- Seals a flat steel lid over the hatch in the underside of a robot's cast base, and keeps purge air in and paint mist out.
- Hatch opening: 226 × 110 mm.
- The lid measures 250 × 134 with 14 mm corners and is 3 mm thick. It lies in a recess 0.5 mm larger all round and 4.5 mm deep.
- Six M3 screws hold it: at −95, 0 and 95 mm along the hatch, 60 mm either side of its middle. They go in with medium thread locker, and their threaded holes run right through the casting's floor to the inside.
- The gap between lid and casting is 1 mm once the screws are set; nothing solid stops the lid there.
- Pressure inside: about 10 mbar.
- The lid comes off for work on the cables and must seal again.
- 60 a year.

At 10 mbar the air pushes on the lid with only 25 N, so the seal needs softness more than strength. Closed-cell foam follows an uneven face under small screws, and doesn't soak up paint.

I cut it from 1.5 mm sheet. In the 1 mm gap it is squeezed by a third, which keeps it pressing while leaving it some spring for the next closing. Foam can't stop an M3 screw, so the screws aren't turned until they are tight: each stops when the lid beside it lies 0.5 mm inside the casting's underside, and the thread locker holds it there. Turned further, they would crush the foam flat and spoil it for the next closing.

The shape is a plain frame as large as the lid, 12 mm wide all round. The screws pass through it in 3.4 mm holes, with foam on both sides of each, so air can't slip from the hatch into a screw hole. It could still come down the threads, which are open to the inside; the thread locker shuts that way, and must be put on afresh at each closing. A laser cuts frame and holes in one go and needs no die.

The model, in CadQuery:

```python
"""Lid gasket. The origin lies on the arm's first, upright axis; the hatch's middle is at x = -62."""

import cadquery as cq

CLEAR = {3: 3.4, 4: 4.5, 5: 5.5, 6: 6.6, 8: 9, 10: 11, 12: 13.5}
FOAM = 1.5
HATCH_X = -62
HATCH_SIZE = (226, 110)
HATCH_LAP = 12
LID_SCREWS = [(HATCH_X + x, y) for x in (-95, 0, 95) for y in (-60, 60)]


def lid_outline(grow=0):
    return (
        cq.Workplane("XY")
        .center(HATCH_X, 0)
        .rect(HATCH_SIZE[0] + 2 * (HATCH_LAP + grow), HATCH_SIZE[1] + 2 * (HATCH_LAP + grow))
        .extrude(FOAM)
        .edges("|Z")
        .fillet(14 + grow)
    )


def make_lid_gasket():
    return (
        lid_outline()
        .cut(lid_outline(-HATCH_LAP))
        .faces(">Z")
        .workplane(origin=(0, 0, FOAM))
        .pushPoints(LID_SCREWS)
        .hole(CLEAR[3])
    )


result = make_lid_gasket()
```
